Two sprung sliders hold a switch's shaft in its positions. Each needs a guide that keeps it on a radial line and takes its spring's thrust. That is 10,000 guides a year.

x counts from the shaft axis along the slider, height from the steel frame plate on which both lie. The slider is 16 mm wide and 10 mm thick. At rest it ends at x 33.4, and it retreats by up to 7.7 mm. Its spring is 9.8 mm in diameter, lies at mid-thickness and must bear at x 41.1. It pushes with up to 8.8 mm × 11 N/mm = 97 N. The star wheels on the shaft also push the slider sideways, and sweep a radius of 21.4 mm.

The plate has M2.5 threads at x 34, 13.5 mm to each side. Room ends at x 44.5, at 35 mm to each side, and at 14.3 mm of height. The sliding faces are greased.

The frame plate already forms one side of the slider's way, so the guide only needs to be a channel turned over onto it. It has two side walls, a 2 mm roof and an end wall. Open toward plate and shaft, it comes out of a simple mould.

The way is 16.4 mm wide and 10.2 mm high, which leaves the slider up to 0.4 mm of play sideways and 0.2 mm in height. It starts at x 22, just clear of the star wheels, to support as much of the slider as possible.

The end wall stands at x 41.1 and is 2.4 mm thick. As a beam between the side walls it sees at most 97 × 16.4 / 4 = 398 N mm, or 398 / 9.8 = 41 MPa. Glass-filled polyamide carries that, and slides well on greased steel.

A flange of 16 × 36 mm, 2.5 mm thick, spreads beyond the walls for the two screws.

CAD program (build123d, mm):

```python
"""Detent guide. X = 0 is the shaft."""

from math import radians, sqrt, tan
from build123d import *

CUT = Mode.SUBTRACT
ON_PLANE = (Align.CENTER, Align.CENTER, Align.MIN)
SIDES = (-1, 1)
FINE_DRAFT = 0.5
STAR_LOBE = (8, 9.6)
DETENT_NOSE_R = 5
DETENT_WIDTH = 16
DETENT_THICK = 10
DETENT_BODY = (-0.8, 14.3)
DETENT_AT = STAR_LOBE[0] / sqrt(2) + sqrt((STAR_LOBE[1] + DETENT_NOSE_R) ** 2 - STAR_LOBE[0] ** 2 / 2)
DETENT_TRAVEL = 7.7
GUIDE_X = (22, DETENT_AT + DETENT_BODY[1] + DETENT_TRAVEL)
GUIDE_SCREW = (34, 13.5)
GUIDE_FLANGE = 2.5
GUIDE_THREAD = 2.5


def around(middle, size):
    return middle - size / 2, middle + size / 2


def wider(span, by):
    return min(span) - by, max(span) + by


def lean(depth, draft=FINE_DRAFT):
    return depth * tan(radians(draft))


def block(x, y, z, draft=0, mode=Mode.ADD):
    """A rectangle x by y at z[0], extruded to z[1]; it narrows on the way by the draft."""
    by = lean(abs(z[1] - z[0]), draft)
    plane = Plane((sum(x) / 2, sum(y) / 2, z[0]), x_dir=(1, 0, 0), z_dir=(0, -1 if z[1] > z[0] else 1, 0))
    w, h = abs(x[1] - x[0]), abs(y[1] - y[0])
    with Locations(plane):
        Wedge(w, abs(z[1] - z[0]), h, by, by, w - by, h - by, align=(Align.CENTER, Align.MIN, Align.CENTER), mode=mode)


def rounds(points, diameter, z, draft=0, mode=Mode.ADD):
    """Round bosses or holes of that diameter at z[0], narrowing by the draft to z[1]."""
    length = abs(z[1] - z[0])
    with Locations(*[Location((x, y, z[0]), (0 if z[1] > z[0] else 180, 0, 0)) for x, y in points]):
        if draft:
            Cone(diameter / 2, diameter / 2 - lean(length, draft), length, align=ON_PLANE, mode=mode)
        else:
            Cylinder(diameter / 2, length, align=ON_PLANE, mode=mode)


way, high = around(0, DETENT_WIDTH + 0.4), DETENT_THICK + 0.2
with BuildPart() as guide:
    block((GUIDE_X[0], GUIDE_X[1] + 2.4), wider(way, 2.2), (0, high + 2), FINE_DRAFT)
    with BuildSketch():
        with Locations((GUIDE_SCREW[0], 0)):
            RectangleRounded(16, 2 * GUIDE_SCREW[1] + 9, 3)
    extrude(amount=GUIDE_FLANGE)
    block((0, GUIDE_X[1] + lean(high / 2)), way, (0, high), FINE_DRAFT, CUT)
    rounds([(GUIDE_SCREW[0], side * GUIDE_SCREW[1]) for side in SIDES], GUIDE_THREAD + 0.3, (0, GUIDE_FLANGE), mode=CUT)

result = guide.part
```
